Electronics tray for a sealed buoy. Datum: centre of its underside.

- Six M4 pillars screw through it into hull posts on radius 164, from 0°. The hull's bore is 174 in radius, with a key at 90° reaching in to radius 166.
- Boards on M3 pillars: (±35, ±25), (-78, ±40), (-138, ±40).
- Radios on M4 screws from above: (±57, 83 and 127), (±47, -87 and -123). A switch takes two M3 screws on radius 154.5 at 150°, 14 apart.
- Battery box below: four M4 screws with 8 mm heads, on 15 mm washers, at (±100, ±54), which may sit 1.9 off.
- Two plugged leads pass a 16 mm bore at (-66, -56) and (74, -90).

Battery foam pushes up at the centre with 380 N; a bow of 2 mm is allowed. A compass sits on top, and salt water may leak in. Quantity: 600 a year.

Next to a compass and possible salt water, 316 stainless is the choice. The tray is flat, so laser cutting and passivating suffice.

As a plate held at the four box screws, 114 from the centre, 2 mm sheet bows by 2.54 x 380 x 114² / (16π x 141,000) = 1.8 mm by estimate. At 1.5 mm thick it would bow over 4.

A radius of 171 clears the hull by 3. A 12 mm notch in the rim takes the key, so the tray goes in one way only. Radios and switch are screwed from above into clinch nuts, in holes of 5.4 and 4.2, so that they can be changed with the tray in place. The box screws get 8 mm holes, which give 2 of play each way; only their washers keep the heads from slipping through. The lead holes are 20 across for grommets with a 16 bore. There are also three 44 mm windows.

CAD program (build123d, mm):

```python
"""Tray."""

import math
from build123d import *

TIE_AT = (100, 54)
PACK_LEAD = (-66, -56)
POSTS = 6
POST_R = 164
TRAY_R = 171
TRAY_T = 2
WINDOW_D, WINDOW_R, WINDOW_ANGLES = 44, 140, (36, 130, 324)
KEY_ANGLE = 90
KEY_NOTCH_D = 12
GROMMET_HOLE = 20
PROBE_LEAD = (74, -90)
M3_CLEAR = 3.4
POST_HOLE = 4.8
TIE_HOLE = 8
M3_CLINCH = 4.2
M4_CLINCH = 5.4
BOARD_INSET = 5
WAVE_SIZE, WAVE_AT = (80, 60), (0, 0)
POWER_SIZE, POWER_AT = (70, 90), (-108, 0)
COLLECTOR_SIZE, COLLECTOR_AT = (100, 64, 26), (0, 105)
MODEM_SIZE, MODEM_AT = (80, 56, 22), (0, -105)
EAR_L = 14
EAR_INSET = 10
REED_R, REED_ANGLE, REED_SIZE, REED_HOLE_Y = 158, 150, (14, 23, 6), 7


def polar(r, angle):
    return r * math.cos(math.radians(angle)), r * math.sin(math.radians(angle))


def corners(x, y, centre=(0, 0)):
    return [(centre[0] + i * x, centre[1] + j * y) for i, j in ((1, 1), (-1, 1), (-1, -1), (1, -1))]


def board_holes(size, centre=(0, 0)):
    return corners(size[0] / 2 - BOARD_INSET, size[1] / 2 - BOARD_INSET, centre)


def ear_holes(size, centre=(0, 0)):
    return corners((size[0] + EAR_L) / 2, size[1] / 2 - EAR_INSET, centre)


POST_SPOTS = [polar(POST_R, k * 360 / POSTS) for k in range(POSTS)]
TIE_SCREWS = corners(*TIE_AT)
BOARD_SPOTS = board_holes(WAVE_SIZE, WAVE_AT) + board_holes(POWER_SIZE, POWER_AT)
UNIT_SCREWS = ear_holes(COLLECTOR_SIZE, COLLECTOR_AT) + ear_holes(MODEM_SIZE, MODEM_AT)
REED_PLACE = Location(polar(REED_R, REED_ANGLE), REED_ANGLE + 180)
REED_SCREWS = [tuple((REED_PLACE * Pos(REED_SIZE[0] / 4, side * REED_HOLE_Y)).position)[:2] for side in (1, -1)]
KEY_NOTCH_AT = polar(TRAY_R - 1.5, KEY_ANGLE)
GROMMETS = [PACK_LEAD, PROBE_LEAD]
WINDOWS = [polar(WINDOW_R, angle) for angle in WINDOW_ANGLES]

with BuildPart() as tray:
    with BuildSketch():
        Circle(TRAY_R)
    extrude(amount=TRAY_T)
    for spots, d in ((POST_SPOTS, POST_HOLE), (BOARD_SPOTS, M3_CLEAR), (GROMMETS, GROMMET_HOLE), (WINDOWS, WINDOW_D),
                     (TIE_SCREWS, TIE_HOLE), (UNIT_SCREWS, M4_CLINCH), (REED_SCREWS, M3_CLINCH), ([KEY_NOTCH_AT], KEY_NOTCH_D)):
        with Locations(*spots):
            Hole(d / 2)

result = tray.part
```
